Design one blade of a three-blade folding propeller that turns clockwise seen from above, for a five-inch racing quadcopter.

- It swings on an upright post 9.6 mm from the shaft. The post is 3.8 mm across at its foot, narrows by half a degree a side, and has a 0.8 mm fillet at the foot.
- The hub's two plates leave 4.0 mm of height around the post, and their lobes there are 8.8 mm across.
- Neighbouring shafts stand 135 mm apart, so the swept circle must stay smaller than that.
- Three blades together give 13 N at about 25,100 rpm. The pitch should match an air speed of at least 45 m/s there.
- In fast flight the rotor may reach 29,000 rpm, and the blade then pulls with 245 N.
- It hits gates and grass, and is sold as a spare.
- 3,000 a year for new craft alone.

Blades that hit things should bend before they shatter, and thousands a year justify a mould, so this one is moulded polycarbonate.

The eye is 8.8 mm across and 3.85 mm high, 0.15 mm less than the gap, with 0.15 mm of play on the post. Its lower mouth is rounded by 0.8 mm to sit over the post's fillet.

The tip runs 55 mm from the hinge, for a circle of 129.5 mm. A pitch of 120.7 mm gives 0.1207 x 25,100 / 60 = 50 m/s. The chord is widest, about 14.5 mm, near 29 mm from the shaft.

At 245 N the eye's section beside the hole carries 245 / 18.7 = 13 MPa on average, but peaks are several times that. So the root is about 2.8 mm thick and blends into the eye with a 0.75 mm radius. From 26 mm beyond the hinge the blade stays 1.05 mm thick, the least our moulder fills. Fatigue margin is small, so it is a wearing part.

CAD program (build123d, mm):

```python
"""CW blade. The origin lies on the post's axis, halfway up the eye; the blade runs along +x, and the shaft stands at x = -9.6."""

from math import pi, radians, tan
from build123d import *

PROP_D = 129.5
PROP_PITCH = 120.7
HUB_D = 28
HUB_HIGH = 7
HUB_PLATE = 1.5
HINGE_R = 9.6
HINGE_D = 3.8
HINGE_PLAY = 0.15
EYE_PLAY = 0.15
EYE_D, EYE_HIGH = HUB_D - 2 * HINGE_R, HUB_HIGH - 2 * HUB_PLATE - EYE_PLAY
POST_FILLET = 0.8  # at a post's root, and in the mouth of the eye that sits over it
DRAFT = 0.5
CAMBER, ROOT_BLEND = 0.03, 0.75
BLADE_WALL, TAIL_BEVEL = 1.05, 0.7  # the shop moulds no thinner polycarbonate, so the blade keeps this thickness out to its tip and back to a bevel
AEROFOIL = [(0, 0), (0.3, 0.6), (0.6, 1), (0.85, 0.8), (1, 0.4)]  # share of the way from bevel to nose, and of the swell there
BLADE = [(2.7, 2.6, -2.6, -0.1, 0, 3.3, 2), (5, 3.0, -3.1, -0.1, 0.2, 2.6, 1.2), (7.5, 4.1, -3.7, 0.1, 0.35, 2, 0.7), (10, 4.9, -4.4, 0.5, 0.5, 1.6, 0.5),
         (13, 5.4, -5.8, 0.6, 0.62, 1.35, 0.5), (16, 5.5, -7.1, 0.5, 0.72, 1.2, 0.5), (20, 5.4, -7.3, 0.4, 0.84, 1.1, 0.5)]
BLADE += [(*row, BLADE_WALL, 0.5) for row in ((26, 5.1, -6.6, 0.2, 0.97), (33, 4.5, -5.7, 0, 1), (40, 3.7, -4.9, -0.2, 1), (46, 3.0, -4.1, -0.3, 1), (50.5, 2.3, -3.3, -0.4, 1),
                                              (53.5, 1.5, -2.5, -0.45, 1), (PROP_D / 2 - HINGE_R, 0.4, -1.4, -0.45, 1))]
ON_FLOOR = (Align.CENTER, Align.CENTER, Align.MIN)


def post_d(z):
    """A hinge post's diameter, z above its root."""
    return HINGE_D - 2 * z * tan(radians(DRAFT))


def camber_point(row, along):
    """The point of a section's mean line, from 0 at its trailing to 1 at its leading edge."""
    x, lead, trail, middle, share = row[:5]
    wide, slope = lead - trail, share * PROP_PITCH / (2 * pi * (HINGE_R + x))
    return Vector(x, trail + wide * along, middle + slope * wide * (along - 0.5) + 4 * CAMBER * wide * along * (1 - along))


def blade_section(row):
    """An aerofoil with a round nose, bevelled to its trailing edge."""
    (thick, land), tail, nose = row[5:], camber_point(row, 0), camber_point(row, 1)
    chord = (nose - tail).length
    least, across = max(BLADE_WALL, land), Vector(0, 0, chord / (nose.Y - tail.Y) / 2)
    first, last = min(TAIL_BEVEL / chord, 0.3), 1 - (least + (thick - least) * AEROFOIL[-1][1]) / 2 / chord
    upper, lower = ([camber_point(row, first + (last - first) * along) + across * side * (least + (thick - least) * swell) for along, swell in AEROFOIL] for side in (1, -1))
    with BuildLine() as edge:
        Spline(*upper)
        ThreePointArc(upper[-1], nose, lower[-1])
        Spline(*lower[::-1])
        Polyline(lower[0], tail - across * land, tail + across * land, upper[0])
    return Face(edge.wire())


def make_ccw_blade():
    sections = [blade_section(row) for row in BLADE]
    with BuildPart() as blade:
        loft(sections)
        Cylinder(EYE_D / 2, HUB_HIGH)
        fillet(blade.faces().filter_by(GeomType.CYLINDER)[0].edges().filter_by(GeomType.BSPLINE), ROOT_BLEND)
        with BuildSketch(Plane.XY.offset(EYE_HIGH / 2), -Plane.XY.offset(-EYE_HIGH / 2)):  # the blend runs out in the eye's two faces
            Circle(EYE_D / 2 + ROOT_BLEND)
        extrude(amount=HUB_HIGH, mode=Mode.SUBTRACT)
        with Locations((0, 0, -EYE_HIGH / 2)):
            Cone((HINGE_D + HINGE_PLAY) / 2, (post_d(EYE_HIGH) + HINGE_PLAY) / 2, EYE_HIGH, align=ON_FLOOR, mode=Mode.SUBTRACT)
        fillet(blade.edges().filter_by(GeomType.CIRCLE).group_by(Axis.Z)[0].sort_by(SortBy.RADIUS)[0], POST_FILLET)
    return blade.part


other = make_ccw_blade()
with BuildPart() as blade:
    add(other)
    mirror(about=Plane.XZ, mode=Mode.REPLACE)

result = blade.part
```
